Grease has to get from a metering valve onto the side of a round plunger body, 17 mm across, without touching it. The valve slides up to the plunger, shoots, and slides back.

Datum: the valve's flat front face, 28 mm square, and the axis of its outlet. The outlet is threaded M6 × 1, 9 mm deep, with a 3.5 mm passage behind. When the valve has stopped, the plunger's nearest surface is 20.25 mm in front of this face, square on the axis. The tip should end 1.5 to 3 mm short of it.

A shot is at most 2 cm³ in about 0.26 s, at up to 24 bar. The piece is taken off for cleaning with an ordinary spanner. We need five a year.

The gap fixes the length: 18 mm in front of the valve's face leaves 2.25 mm to the plunger, the middle of what is allowed. I turn the piece from 303 stainless, which cuts freely and does not rust when it is washed.

A 2.5 mm bore runs right through. A full shot passes at 2,000 / 0.26 / 4.9 mm² = 1.6 m/s. The 5 mm tube keeps 1.25 mm of wall, where 24 bar makes only about 4 MPa of hoop stress at the bore.

The threaded end is 7 mm long and so stays 2 mm off the bottom of its hole. A 4.6 mm relief behind the thread lets the collar pull flat against the valve. That collar is 10 mm across and 5 mm thick, with two flats milled 8 mm apart for the spanner. The tip has a 0.5 mm chamfer.

CAD program (OpenSCAD, mm):

```openscad
// Nozzle.

$fn = 96;

NOZZLE_L = 18;
NOZZLE_D = 5;
NOZZLE_COLLAR = 10;
NOZZLE_COLLAR_L = 5;
NOZZLE_AF = 8;
NOZZLE_THREAD = 6;
NOZZLE_THREAD_L = 7;
NOZZLE_RELIEF = [4.6, 2];
NOZZLE_BORE = 2.5;

LEAD = 0.5;
eps = 0.01;

bore = NOZZLE_BORE / 2;
thread = NOZZLE_THREAD / 2;
neck = NOZZLE_RELIEF[0] / 2;
tube = NOZZLE_D / 2;
collar = NOZZLE_COLLAR / 2;

module nozzle() {
    difference() {
        rotate_extrude()
            polygon([
                [bore, -NOZZLE_THREAD_L],
                [neck, -NOZZLE_THREAD_L],
                [thread, thread - neck - NOZZLE_THREAD_L],
                [thread, -NOZZLE_RELIEF[1]],
                [neck, -NOZZLE_RELIEF[1]],
                [neck, 0],
                [collar, 0],
                [collar, NOZZLE_COLLAR_L],
                [tube, NOZZLE_COLLAR_L],
                [tube, NOZZLE_L - LEAD],
                [tube - LEAD, NOZZLE_L],
                [bore, NOZZLE_L]
            ]);

        // spanner flats
        for (side = [-1, 1])
            translate([0, side * (NOZZLE_AF + NOZZLE_COLLAR) / 2, NOZZLE_COLLAR_L / 2])
                cube([NOZZLE_COLLAR, NOZZLE_COLLAR, NOZZLE_COLLAR_L + 2 * eps], center = true);
    }
}

nozzle();
```
